This piece passes a belt pulley's torque to a lifting screw, without carrying any of the screw's weight. The screw must be free to rise 10 mm while turning, and to be drawn right out upward when the belt is changed.

Heights are from the lower face of the lower bearing. Two ball bearings of 12 mm bore sit at 0 to 5 and 25 to 30 mm. A pulley of 12 mm bore sits at 30.5 to 58.5 mm, over a 0.5 mm shim, and is held by two M4 set screws at 34.5 mm. The screw's tail is 6 mm square from 61 down to 29 mm, then round, 5.5 mm across, down to 52.5 mm below the datum.

Torque is 1.7 N m in normal lifting and 3 N m at the motor's rating, at 620 rpm. The belt pulls sideways at 48.5 mm with up to 330 N. Yearly need: 400.

The tail has to slide inside and the bearings fit outside, so this is a hollow shaft, turned from C45 and broached.

The outside is 12.01 mm through the bearings, a light press, and 12.00 mm under the pulley. A 15 mm head, 2 mm thick, stops it below the lower bearing.

Only the top 18 mm has the square socket, 6.1 mm across flats. The tail's square is 32 mm long, so it still fills the whole socket after rising 10 mm. Below the socket the bore opens to 8.8 mm. That clears the round tail, and also the socket's 8.6 mm diagonal, so the broach cuts a short length and runs out freely.

The belt bends the sleeve most at the upper bearing: 330 N x 21 mm over 120 mm³, or about 57 MPa. Torque adds little. C45 takes both easily, and resists wear in the socket better than mild steel.

The model, in CadQuery:

```python
"""Drive sleeve."""

import cadquery as cq

B6801 = (12, 14.9, 21, 5)
COLLAR_D = 15
SQUARE = 6
BLOCK_Z = 149
BLOCK_H = 30
SEAT_FIT, SHIM, SHAFT_D = 0.01, 0.5, B6801[0]
PULLEY_Z = BLOCK_Z + BLOCK_H + SHIM
PULLEY_H = 28
SLEEVE_L = PULLEY_Z + PULLEY_H - BLOCK_Z
SLEEVE_HEAD, SLEEVE_BORE, SOCKET_AF, SOCKET_PILOT, SOCKET_L = 2, 8.8, SQUARE + 0.1, 6.3, 18
SLEEVE_POINT = SLEEVE_L - SOCKET_L + 0.3 * SLEEVE_BORE

r = (SHAFT_D + SEAT_FIT) / 2
sleeve = (
    cq.Workplane("XZ")
    .polyline([
        (SLEEVE_BORE / 2, -SLEEVE_HEAD),
        (COLLAR_D / 2, -SLEEVE_HEAD),
        (COLLAR_D / 2, 0),
        (r, 0),
        (r, BLOCK_H),
        (SHAFT_D / 2, BLOCK_H),
        (SHAFT_D / 2, SLEEVE_L),
        (0, SLEEVE_L),
        (0, SLEEVE_POINT),
        (SLEEVE_BORE / 2, SLEEVE_L - SOCKET_L),
    ])
    .close()
    .revolve(360, (0, 0, 0), (0, 1, 0))
)
socket = (
    cq.Workplane("XY")
    .rect(SOCKET_AF, SOCKET_AF)
    .extrude(SLEEVE_L)
    .union(cq.Workplane("XY").circle(SOCKET_PILOT / 2).extrude(SLEEVE_L))
)

result = sleeve.cut(socket)
```
